- The turning end plate of a small gimbal motor: it joins shaft and magnet ring, and in one of its two places carries the camera's arm.
- Datum: the motor's mounting face, z along the shaft.
- Shaft: 4 mm, with a 5.5 mm shoulder that ends at z = 17 and a flat for a grub screw at z = 19.5.
- Steel ring: 29 mm outside, 26 mm inside, ending at z = 16; it is bonded on. The magnet inside it ends at z = 14.8.
- The windings reach z = 15.8 and a radius of about 10 mm.
- The fixed post that holds the bearings reaches z = 16 and a radius of 5.5 mm.
- Arm: 2.5 mm sheet on the outer face at z = 22, with four M2.5x6 screws on a 16 mm circle.
- Loads: 0.06 N m of torque; in a hard landing 34 N across the shaft, 43 mm beyond the outer face.
- 2,000 a year.

Shaft, ring and arm must all run true to one axis, so the cap is turned from 6061-T6 aluminium, then drilled and tapped.

It is a 29 mm disc, flush with the ring. A 1.2 mm spigot, 25.95 mm across, centres the ring with room for glue and ends against the magnet. Inside the spigot the face is let in to z = 17, which clears the windings by 1.2 mm and the bearing post by 1 mm.

That leaves a hub 5 mm long. The bore is 0.015 mm under the shaft's size, for a press fit down to the shoulder. The hard landing puts 34 × 43 = 1.5 N m on it. Over 4.7 mm of bore this is about 100 MPa at the edges. The press fit loads the bore more: 0.015 mm on 4 mm presses with about 160 MPa, which with the hoop stress makes about 280 MPa, level with the alloy's yield of 276 MPa. So the edges of the bore yield a little in a hard landing. The press fit's stress falls with the square of the radius, to under half at 3 mm, so only a skin yields and the disc round it keeps its grip.

A radial M2.5 grub screw bears on the shaft's flat and takes the torque if the press fit slips. It lies midway between two of the four arm threads, so the holes don't meet.

CAD program (build123d, mm):

```python
"""Gimbal motor cap."""

import math
from build123d import *

M25 = 2.5
LOW = (Align.CENTER, Align.CENTER, Align.MIN)
SHAFT_D = 4
POST_TOP = 16
SHOULDER_T = 1
HUB_Z, MOTOR_H, GRUB_Z = POST_TOP + SHOULDER_T, 22, 19.5
PRESS = 0.015
BORE_LEAD_IN = 0.3
RING_WALL = 1.5
RING_TO = 16
SPIGOT = 1.2
BOND = 0.05  # glue line
GM_HOLES = 16
GM_D = 29


def polar(r, angle):
    return r * math.cos(math.radians(angle)), r * math.sin(math.radians(angle))


def outline(points, radius=0, plane=Plane.XY):
    """A polygon with round corners, as a sketch on a plane."""
    turning = sum(a[0] * b[1] - a[1] * b[0] for a, b in zip(points, points[1:] + points[:1]))
    with BuildSketch(plane) as sketch:
        Polygon(*(points if turning > 0 else points[::-1]), align=None)
        if radius:
            fillet(sketch.vertices(), radius)
    return sketch.sketch


def section(points):
    """A section (radius, z) to revolve about z."""
    return outline(points, plane=Plane.XZ)


GM_SCREWS = [polar(GM_HOLES / 2, a) for a in range(45, 360, 90)]


def spigot(d, length=SPIGOT):
    """The step that centres the steel ring, and the recess over the windings."""
    r, end = d / 2 - RING_WALL - BOND / 2, RING_TO - length
    return [(r - 2.6, HUB_Z), (r - 1, RING_TO - 0.6), (r - 1, end)], [(r - 0.3, end), (r, end + 0.3), (r, RING_TO), (d / 2, RING_TO)]


HUB_R = (SHAFT_D - PRESS) / 2
HUB_BORE = [(HUB_R, MOTOR_H), (HUB_R, HUB_Z + BORE_LEAD_IN), (HUB_R + BORE_LEAD_IN, HUB_Z)]
GM_CAP_TOP = [(GM_D / 2, MOTOR_H - 0.5), (GM_D / 2 - 0.5, MOTOR_H)]

recess, step = spigot(GM_D)
with BuildPart() as cap:
    revolve(section([*HUB_BORE, *recess, *step, *GM_CAP_TOP]), Axis.Z)
    with Locations(*[(x, y, HUB_Z) for x, y in GM_SCREWS]):
        Cylinder(M25 / 2, MOTOR_H, align=LOW, mode=Mode.SUBTRACT)
    with Locations(Location((0, 0, GRUB_Z), (90, 0, 0))):
        Cylinder(M25 / 2, GM_D, align=LOW, mode=Mode.SUBTRACT)

result = cap.part
```
